The crutch's shaft comes apart a little below the handle, and this part joins the two tubes end to end. Heights are from the plane where they meet.

The tube above is 22 outside and 19.2 inside, and is bonded to your part for good. The tube below is 22 outside and 19.6 inside, and must pull off. It has a 6.5 mm hole through both walls at −43, for a double snap button with 6 mm pins. That button is made for a tube of 19 outside and 16 inside, and its spring reaches 33 mm up from the pins.

The tubes' ends press on each other, so the 500 N along the crutch bypasses your part. If that load is 5° out of line at the tip, 0.88 m below, the joint sees 38 N m of bending. 100 a year.

The button and both bores point to a stock tube, 19 × 1.5. It leaves 0.1 a side for adhesive in the upper tube and 0.3 a side to slide in the lower one. The bore of 16 is what the button needs.

Bending sets the alloy. The section modulus is 335 mm³, so 38 N m gives 113 MPa, under half the yield of 6061-T6.

The length is 100: 40 bonded above the joint and 60 below it. Two tube diameters of bond and three of sliding fit keep the shaft straight. One hole, 6.3 across, goes through both walls at −43. It lies 17 from the lower end, so the tube is still whole round the button, and its spring has room above.

The part is sawn and cross-drilled, and needs no other machining.

CAD program (FreeCAD, mm):

```python
"""Crutch spigot. Z runs up from the crutch's tip, with the crutch set 75 short of its longest; the two tubes meet at Z = 805."""

import FreeCAD as App
import Part
from FreeCAD import Vector

LOWER_TUBE = (19, 1.5)
JOINT_PIN_Z = 762
TUBE_SPIGOT = (745, 845)

LOWER_TUBE_HOLE = 6.3

d, wall = LOWER_TUBE
start, end = TUBE_SPIGOT

outside = Part.makeCylinder(d / 2, end - start, Vector(0, 0, start))
inside = Part.makeCylinder(d / 2 - wall, end - start, Vector(0, 0, start))
tube = outside.cut(inside)

hole = Part.makeCylinder(LOWER_TUBE_HOLE / 2, d + 2, Vector(-(d + 2) / 2, 0, JOINT_PIN_Z), Vector(1, 0, 0))

result = tube.cut(hole)
Part.show(result)
```
